The upright body of a robot needs a front and a rear cover, 2,000 pieces a year in all. Tooling money is short.

Heights are from the floor, distances from the robot's axis. Below is a round base, 500 across, ending at 312.5; a lip on its front half, 493.4 across, reaches up to 318. The cap begins at 1092.5.

Three steel cross pans offer faces at 180, front and back alike, with M4 threads 75 to each side at heights of 404, 796 and 1076. Magnets on the removable panels grip the same faces, 40 to each side, on 13 mm bosses.

Flush in the surface lie a door from 391 to 819, which wraps round both corners to 124 from the plane between the covers, a blank 202 wide from 1022 up, and a speaker grille 140 × 55 at 926. Behind the door staff reach a tank between 420 and 780. The rear door has a level window, 57 × 313 with its seat and centred at 562, which stands out behind it. A light strip 39 wide, from 402 to 1070, covers the middle of each side. No screw may show. The covers seat on opposite ends of the pans, so allow 1.5 between them.

One mould has to serve front and back. The pans are alike at both ends, so I draw one half shell and turn it half round for the other side. Its edge stops 0.75 mm short of the middle plane, which gives the 1.5 mm seam.

It is injection-moulded ABS, 3 mm thick. The straight body is 392 mm across its faces, a rounded square, and its foot flares out to the round base.

Door, blank and grille lie in recesses 3.1 mm deep, so 3 mm panels end flush. Inside the door's recess an opening from 417 to 785 mm gives access to the tank; a notch in its lower edge, down to 404.5 mm, clears the level window.

Six cups reach in to the pans. Their M4 screws lie under the door and the blank, so none shows. Beside them, 14 mm holes let the magnet bosses through to the steel and locate the panels; their edges are chamfered as a lead-in. Half of each light strip's slot is cut into either side edge, with 0.5 mm of gap.

The part in build123d (millimetres):

```python
"""Body shell."""

import functools
import math
from build123d import *

WALL = 3
SEAM = 0.5  # between neighbouring covers
SHELL_SEAM = 1.5  # between the body shells, which seat on opposite ends of the pans: it takes up the scatter of both shells and a pan
ROOT_R = 0.8
RUN_OUT = 50  # the bodies that the covers are cut from run on past their edges
RECESS = 3.1  # a flush cover lies this deep
BASE_R = 250
BODY_LOW = 313
BODY_TOP = 1092
BODY_HALF, FACE_R, CORNER_R = 196, 750, 90  # the body's plan: four bulged faces and their corners
SHOULDER_LOW, SHOULDER_TOP = 319, 383
DOOR_X, DOOR_LOW, DOOR_TOP, DOOR_R = 124, 391, 819, 20  # the door's recess, front and back alike
HATCH_X, HATCH_LOW, HATCH_TOP = 138, 417, 785  # the opening behind the door
NOTCH_W, NOTCH_H = 66, 10
BLANK_W, BLANK_LOW, BLANK_R = 202, 1022, 18
GRILLE_Z = 926
GRILLE_SIZE = (140, 55)
GRILLE_R = 9
STRIP_W, STRIP_LOW, STRIP_TOP = 39, 402, 1070
LEVEL_Z, LEVEL_SIZE = 562, (45, 301)
PAN_X = 180
PAN_SCREW_DROP = 16
FLOOR_PAN, SHELF_PAN, TOP_PAN = 420, 812, BODY_TOP
SHELL_SCREW_Y, MAGNET_Y = 75, 40
FLOOR_ROW, SHELF_ROW, TOP_ROW = (z - PAN_SCREW_DROP for z in (FLOOR_PAN, SHELF_PAN, TOP_PAN))
X = Vector(1, 0, 0)
Z = Vector(0, 0, 1)
SIDES = (1, -1)


def tan(degrees):
    return math.tan(math.radians(degrees))


def rod(start, way, d, length):
    return Solid.make_cylinder(d / 2, length, Plane(start, z_dir=way))


def peg(tip, way, d, length, draft=1):
    """A moulded boss or core pin: d across at its tip, and wider by the draft along the way to its root."""
    return Solid.make_cone(d / 2, d / 2 + length * tan(draft), length, Plane(tip, z_dir=way))


def slab(x, y, z):
    """A box between two values of each coordinate."""
    return Solid.make_box(abs(x[1] - x[0]), abs(y[1] - y[0]), abs(z[1] - z[0]), Plane((min(x), min(y), min(z))))


def window(plane, at, size, radius, depth, taper=0):
    """A prism with round corners; a radius of None makes its ends half circles."""
    with BuildPart() as prism:
        with BuildSketch(plane):
            with Locations(at):
                if radius is None:
                    SlotOverall(max(size), min(size), rotation=90 * (size[1] > size[0]))
                else:
                    RectangleRounded(*size, radius)
        extrude(amount=depth, taper=taper)
    return prism.part


def grown(size, by):
    return size[0] + 2 * by, size[1] + 2 * by


def plan(z, inset=0.0, square=1.0):
    """The body's outline at height z: eight arcs, from the base's circle (square = 0) to the rounded square (1)."""
    back = FACE_R - BODY_HALF
    corner = (math.sqrt(2 * (FACE_R - CORNER_R) ** 2 - back ** 2) - back) / 2
    half = math.degrees(math.atan2(corner, back + corner))
    arcs = []
    for turn in range(0, 360, 90):
        for centre, radius, start, end in (((-back, 0), FACE_R, -half, half), ((corner, corner), CORNER_R, half, 90 - half)):
            at = Vector(centre[0] * square, centre[1] * square, z).rotate(Axis.Z, turn)
            reach = X * (BASE_R + (radius - BASE_R) * square - inset)
            arcs.append(Edge.make_three_point_arc(*[at + reach.rotate(Axis.Z, turn + angle) for angle in (start, (start + end) / 2, end)]))
    return Wire(arcs)


@functools.cache
def column(inset):
    """The straight body."""
    return Solid.extrude(Face(plan(BODY_LOW - 20, inset)), (0, 0, 950))


@functools.cache
def hull(inset):
    """The body with its shoulder, which flares out to the round base. It runs past both ends of the shells."""
    low, top, steps = SHOULDER_LOW - 0.45 * inset, SHOULDER_TOP - 0.45 * inset, 10
    sections = [plan(low + (top - low) * k / steps, inset, math.sin(math.pi / 2 * k / steps) ** 2) for k in range(steps + 1)]
    with BuildPart() as body:
        add(Solid.make_loft(sections))
        extrude(Face(sections[0]), amount=RUN_OUT, dir=-Z)
        extrude(Face(sections[-1]), amount=BODY_TOP + RUN_OUT - top, dir=Z)
    return body.part


def doorway(by=0.0, top=DOOR_TOP, x=DOOR_X, low=DOOR_LOW, radius=DOOR_R):
    """All that lies within a door's outline, which wraps round the body's two corners."""
    return window(Plane.XZ.offset(-230), (x + 100, (low + top) / 2), grown((200, top - low), by), radius + by, 460)


def hatch():
    """The opening behind a door, with a notch for the level window."""
    return doorway(0, HATCH_TOP, HATCH_X, HATCH_LOW, 12) + window(Plane.YZ.offset(170), (0, LEVEL_Z), grown(LEVEL_SIZE, 7), None, 40)


def blank_field(by=0.0):
    return window(Plane.YZ.offset(170), (0, BLANK_LOW + 60), grown((BLANK_W, 120), by), BLANK_R + by, 40)


def grille_field(by=0.0):
    return window(Plane.YZ.offset(170), (0, GRILLE_Z), grown(GRILLE_SIZE, by), GRILLE_R + by, 40)


def strip_field(side, by=0.0):
    return window(Plane.XZ.offset(-side * 185), (0, (STRIP_LOW + STRIP_TOP) / 2), grown((STRIP_W, STRIP_TOP - STRIP_LOW), by), None, -side * 20)


@functools.cache
def shell_body(inset):
    """The body with the recesses for its door, finger notch, blank and grille."""
    with BuildPart() as fields:
        add([doorway(inset), blank_field(inset), grille_field(inset)])
        add(window(Plane.YZ.offset(170), (0, DOOR_LOW), grown((NOTCH_W, 2 * NOTCH_H), inset), 4 + inset, 40))
        add(column(inset + RECESS), mode=Mode.SUBTRACT)
    return hull(inset) - fields.part


def shell_screw_wells(by=0.0):
    return [peg((PAN_X + WALL - by, side * SHELL_SCREW_Y, z), X, 9 + 2 * by, 12) for side in SIDES for z in (FLOOR_ROW, SHELF_ROW, TOP_ROW)]


rows = (FLOOR_ROW, SHELF_ROW, TOP_ROW)
with BuildPart() as shell:
    add(shell_body(0))
    add(shell_body(WALL), mode=Mode.SUBTRACT)
    add(slab((SHELL_SEAM / 2, 300), (-300, 300), (BODY_LOW, BODY_TOP)), mode=Mode.INTERSECT)
    add([hatch(), grille_field(-5), *[strip_field(side, SEAM) for side in SIDES]], mode=Mode.SUBTRACT)
    add([peg((PAN_X, side * SHELL_SCREW_Y, z), X, 14, 8) for side in SIDES for z in rows])  # cups for the screws
    add(shell_screw_wells(), mode=Mode.SUBTRACT)
    add([rod((PAN_X, side * SHELL_SCREW_Y, z), X, 4.5, 5) for side in SIDES for z in rows], mode=Mode.SUBTRACT)
    add([rod((PAN_X, side * MAGNET_Y, z), X, 14, 16) for side in SIDES for z in rows], mode=Mode.SUBTRACT)  # locate the magnet bosses
    chamfer(shell.edges(Select.NEW).filter_by_position(Axis.X, BODY_HALF - RECESS - WALL, BODY_HALF), ROOT_R)  # leads them in, and clears their roots

result = shell.part
```
